- A seabed crawler's hull hangs on its track units by four of these; the hull is lowered on by hand on the beach.
- Fixed side: an aluminium lug 20 thick with a 13 mm hole, open to a nut behind it.
- Loose side: a cross member 20 thick, 1 mm off the lug's face. It has a slot 21 wide, open at the bottom and round at the top, that drops over the stud. The round end must land on the stud, since it brings the locking pins' holes into line.
- The member must not slip off endways.
- Load: 1.25 kN downward on one stud, when the vehicle stands on two corners at 2 g.
- Seawater, sand and frequent parting.
- 80 a year.

The slot's round end needs a round seat, so the stud has a land 20 in diameter and 23 long. This leaves the 20 mm member 3 mm of end play in all. A hexagon head, 30 across flats and 7 thick, stops it from slipping off and takes a spanner.

Behind the land a 12 mm shank, 40 long, passes through the lug, with M12 thread for a washer and locknut. The land's shoulder clamps on the lug.

The stud must also bring the locking pins' holes into line. A plain 12 mm shank can sit 0.5 off centre in the lug's 13 mm hole, and the pins, 12.7 in 13 mm holes, allow only 0.3. So the first 3 mm of the shank behind the land carry a collar 12.9 in diameter, which keeps the stud within 0.05 of the hole's centre. Its end is bevelled to enter the hole. Between collar and land, a relief 1 wide goes down to the shank's 12 mm, so that no radius in the corner rides on the hole's edge and holds the shoulder off the lug.

With the member right out against the head, the load lies 13 from the lug's face and gives 1,250 x 13 = 16.3 N m. The clamped shoulder stays shut under this from about 4.7 kN of preload, which an M12 nut gives easily. With a slack nut the thread's root would see about 210 MPa, so the nut must be a locking one.

It is turned from hexagon bar, so the head needs no milling, and passivated.

CAD program (CadQuery, mm):

```python
"""Hook stud."""

import math

import cadquery as cq

STUD_D, STUD_L, STUD_AF, STUD_HEAD, STUD_THREAD = 20, 23, 30, 7, 40
STUD_COLLAR_D, STUD_COLLAR_END, STUD_RELIEF = 12.9, 3, 1  # the collar centres the stud in the lug's 13 mm hole; the relief lets the shoulder seat

STUD_SHAPE = [(5, -STUD_THREAD), (6, 1 - STUD_THREAD), (6, -STUD_COLLAR_END), (STUD_COLLAR_D / 2, 0.5 - STUD_COLLAR_END), (STUD_COLLAR_D / 2, -STUD_RELIEF), (6, -STUD_RELIEF),
              (6, 0), (STUD_D / 2 - 0.5, 0), (STUD_D / 2, 0.5), (STUD_D / 2, STUD_L)]

head = (
    cq.Workplane("XY", origin=(0, 0, STUD_L))
    .polygon(6, STUD_AF / math.cos(math.pi / 6))
    .extrude(STUD_HEAD)
)

stud = (
    cq.Workplane("XZ")
    .polyline([*STUD_SHAPE, (0, STUD_L), (0, -STUD_THREAD)])
    .close()
    .revolve(360, (0, 0, 0), (0, 1, 0))
    .union(head)
)

result = stud
```
